A 20 t transfer cart has two box girders. Each girder side is made of two upright plates, butt-welded end to end; this is the shorter one. Lengths count from the cart's middle, heights from the floor.

- Joint with the longer plate, 15 mm thick, at 450, from height 230 to 580.
- The far end meets an end rail at 1,930, height 400 to 580.
- The deck lies on top at 580.
- Between the girder's two sides, 120 mm apart, are welded a 20 mm top bar and a 15 mm lower flange, set 12 mm up from the lower edge.
- From 1,000 outward, everything below 400 belongs to the wheels.
- Load: 123 kN on the girder at the cart's middle, supports at 1,350.
- Indoors, painted with the frame.
- 160 a year.

The plate must be deep at the joint and shallow over the wheels, and the bending moment falls off in the same direction. I keep 350 mm of depth to 570, slope up to 180 mm at 920, and run level to the end rail. Both corners of the slope are rounded to 100 mm, so the depth changes gradually and the lower flange can follow.

The shallow part decides the thickness. At 920 the moment is 61 kN x 0.43 m = 26 kN m. Two 15 mm webs with their bar and flange have about 400 cm3 there, which gives 66 MPa. That is modest for S355 and leaves room for shocks and weld fatigue. The same 15 mm also matches the neighbour at the butt.

It is a flat outline without holes, so laser cutting gives the whole shape, but not the weld edge. At 450 the weld must go through the full 15 mm, and between square edges it would not. Before welding, that edge must be bevelled at 30 degrees from both faces, each 6.5 mm deep, which leaves a 2 mm land; the longer plate's edge gets the same. The model leaves these bevels off. The two plates are welded together flat, from both faces, before they go into the girder; paint follows after welding.

The model, in CadQuery:

```python
"""Short web."""

import cadquery as cq

LENGTH = 4000
HEIGHT = 600
END_Y = LENGTH / 2
DECK_T = 20
RAIL_H = 180
RAIL_W = 70
UNDER_DECK = HEIGHT - DECK_T
UNDER_FRAME = UNDER_DECK - RAIL_H
GIRDER_H = 350
WEB_T = 15
GIRDER_END = END_Y - RAIL_W
BELLY_Z = UNDER_DECK - GIRDER_H
BELLY_Y = 570
HAUNCH_Y = 920
WEB_SPLICE = 450


web = (
    cq.Workplane("XY")
    .workplane(offset=-WEB_T / 2)
    .polyline([(WEB_SPLICE, UNDER_DECK), (WEB_SPLICE, BELLY_Z), (BELLY_Y, BELLY_Z), (HAUNCH_Y, UNDER_FRAME),
               (GIRDER_END, UNDER_FRAME), (GIRDER_END, UNDER_DECK)])
    .close()
    .extrude(WEB_T)
    .edges(cq.selectors.NearestToPointSelector((BELLY_Y, BELLY_Z, 0)))
    .fillet(100)
    .edges(cq.selectors.NearestToPointSelector((HAUNCH_Y, UNDER_FRAME, 0)))
    .fillet(100)
)

result = web
```
